Each blade of a folding drone propeller must swing freely about an M5 bolt that is done up hard between a hub and a flat strap, while centrifugal force pulls on it with about 2 kN at 4,000 rpm. Stacked on the hub's face are a 0.5 mm plastic thrust washer with an 8.2 mm bore, the blade's steel eye, 6.5 mm thick with an 8 mm bore, and a wave washer with an 8.4 mm bore that works at a height of 0.6 mm. It runs in spray and dust, and 1,200 are needed each year.

A tight bolt and a free blade call for a distance piece: the bolt clamps hub, bush and strap together, and the blade turns on the outside. The length sets the friction, so it is the sum of the stack, 0.5 + 6.5 + 0.6 = 7.6 mm. The wave washer is then squeezed to its working height and no further, as long as the bolt doesn't crush the bush.

The outside is 7.94 mm, 0.06 mm under the eye, and the bore is 5.1 mm for the bolt. That leaves a 1.4 mm wall. At 2 kN the eye presses on it with 39 MPa (2,000 / (7.94 x 6.5)). The bolt asks more of it: inside the chamfers each end is a ring of 7.34 by 5.1 mm, or 21.9 mm², and an M5 bolt of class 8.8, tightened to 5.5 N m, presses on it with about 7 kN, or 320 MPa. Annealed 303 yields at about 240 MPa, so the bar must be cold-drawn, and the bolt is tightened no further than that.

It is turned from cold-drawn 303 stainless bar with a yield strength of at least 400 MPa, complete in one chucking and a part-off, and passivated against the spray. Chamfers of 0.3 mm at both ends help the washers and the blade over it.

The model, in CadQuery:

```python
"""Blade bush."""

import cadquery as cq

ROOT_T = 6.5
BUSH_D = 8
SHIM_T = 0.5
WAVE_GAP = 0.6
HUB_GAP = SHIM_T + ROOT_T + WAVE_GAP

BLADE_BUSH = [(2.55, 0), (BUSH_D / 2 - 0.33, 0), (BUSH_D / 2 - 0.03, 0.3), (BUSH_D / 2 - 0.03, HUB_GAP - 0.3), (BUSH_D / 2 - 0.33, HUB_GAP), (2.55, HUB_GAP)]


def make_blade_bush():
    return cq.Workplane("XZ").polyline(BLADE_BUSH).close().revolve(360, (0, 0), (0, 1))


result = make_blade_bush()
```
